Mud and twigs come off the top of the right-hand track and fall into the gap beside the hull, where a drive chain runs. I want a fixed guard over that gap.

Take the front end of the hull's top edge as datum; give x to the rear, y outward, z up. The top edge runs from (0, 0, 0) to (955, 0, 0). The side wall's outline then drops to the nose corner at (-208, 0, -60) and to the rear shoulder at (998, 0, -53). The chain lies between y = 4 and 17. The track begins at y = 20 and is 165 mm wide; its highest point is at z = -73, and it needs 25 mm of air above it.

The guard must shed water and leave no open ends that catch branches. Loads are dirt and a leaning hand. We build 200 a year.

One folded sheet does it: DC01, 1.5 mm, laser-cut, bent twice and welded along the hull's top edge.

The main panel slopes from the hull's edge out to y = 82 and down to z = -35. It covers the inner 62 mm of the track and, together with the folded front end, the chain's gap. Water runs off outward. Its outer edge stays 38 mm above the track's highest point.

Plain cut ends would hook branches. So the sheet carries on at each end as a triangle, folded down until its point meets the hull, at the nose corner in front and at the shoulder behind. The two folds also stiffen the ends of the thin panel, which has no other rib. Its middle is a plain cantilever, 89 mm from weld to edge. A hand that leans on the edge with 100 N is borne by some 175 mm of the weld: 100 × 89 / (175 × 1.5² / 6) = 136 MPa, just under the 140 MPa at which DC01 may yield. That counts on an unbroken weld. The hull's thin sheet is otherwise stitched, and with only half of the seam welded the stress would be about 2 × 136 = 272 MPa: the panel would bend at its stitches. So this seam must be welded through, in short runs by turns to keep the sheet from warping. Then the panel takes such a hand, with 3% to spare, but not a person's weight. Both folds have a 2 mm inside radius, and the points are rounded by 0.5 and 1 mm.

CAD program (CadQuery, mm):

```python
"""Right wing. The front end of the hull's top edge lies at (-400, 245, 478); x points to the rear, y outward, z up."""

from math import tan
import cadquery as cq

HULL_Y = 245
SKIN = 1.5
BEND_R = 2
TOP_Z = 478
DECK_FRONT = -400
DECK_REAR = 555
NOSE_CORNER = (-608, 418)
REAR_X = 598
REAR_SHOULDER_Z = 425
WING_Y, WING_Z, WING_FRONT, WING_REAR = 327, 443, -391, 528


def normal(a, b, c):
    """The outward normal of a panel whose corners run counterclockwise seen from outside."""
    return (b - a).cross(c - a).normalized()


def panel(corners, n):
    """A flat panel; the metal lies on the outer side of its corners."""
    outline = cq.Wire.makePolygon(corners, close=True)
    return cq.Workplane(obj=cq.Solid.extrudeLinear(outline, [], n * SKIN))


def bend(a, b, n1, n2):
    """The bend along the sharp edge a-b, with the ends of its edge on the first and on the second panel."""
    along, angle = (b - a).normalized(), n1.getAngle(n2)
    setback = BEND_R * tan(angle / 2)
    first = [p + n1.cross(along) * setback for p in (a, b)]
    second = [p + along.cross(n2) * setback for p in (a, b)]
    edge = cq.Wire.makePolygon([first[0], first[1], first[1] + n1 * SKIN, first[0] + n1 * SKIN], close=True)
    center = first[0] - n1 * BEND_R
    solid = cq.Solid.revolve(edge, [], angle * cq.Vector(0, 0, 1).z * 57.29577951308232, center, center + n1.cross(n2).normalized())
    return cq.Workplane(obj=solid), first, second


front, rear = cq.Vector(DECK_FRONT, HULL_Y, TOP_Z), cq.Vector(DECK_REAR, HULL_Y, TOP_Z)
front_tip, rear_tip = cq.Vector(WING_FRONT, WING_Y, WING_Z), cq.Vector(WING_REAR, WING_Y, WING_Z)
nose = cq.Vector(NOSE_CORNER[0], HULL_Y, NOSE_CORNER[1])
shoulder = cq.Vector(REAR_X, HULL_Y, REAR_SHOULDER_Z)

top_normal = normal(front, rear, front_tip)
nose_normal = normal(front, front_tip, nose)
rear_normal = normal(rear, shoulder, rear_tip)

front_bend, top_front, nose_edge = bend(front_tip, front, top_normal, nose_normal)
rear_bend, top_rear, rear_edge = bend(rear, rear_tip, top_normal, rear_normal)

top_panel = panel([*top_front, *top_rear], top_normal)
nose_panel = (
    panel([nose_edge[1], nose_edge[0], nose], nose_normal)
    .edges(cq.selectors.NearestToPointSelector((nose + nose_normal * (SKIN / 2)).toTuple()))
    .fillet(0.5)
)
rear_panel = (
    panel([rear_edge[0], shoulder, rear_edge[1]], rear_normal)
    .edges(cq.selectors.NearestToPointSelector((shoulder + rear_normal * (SKIN / 2)).toTuple()))
    .fillet(1)
)

result = (
    top_panel
    .union(front_bend, tol=1e-4)
    .union(rear_bend, tol=1e-4)
    .union(nose_panel, tol=1e-4)
    .union(rear_panel, tol=1e-4)
)
```
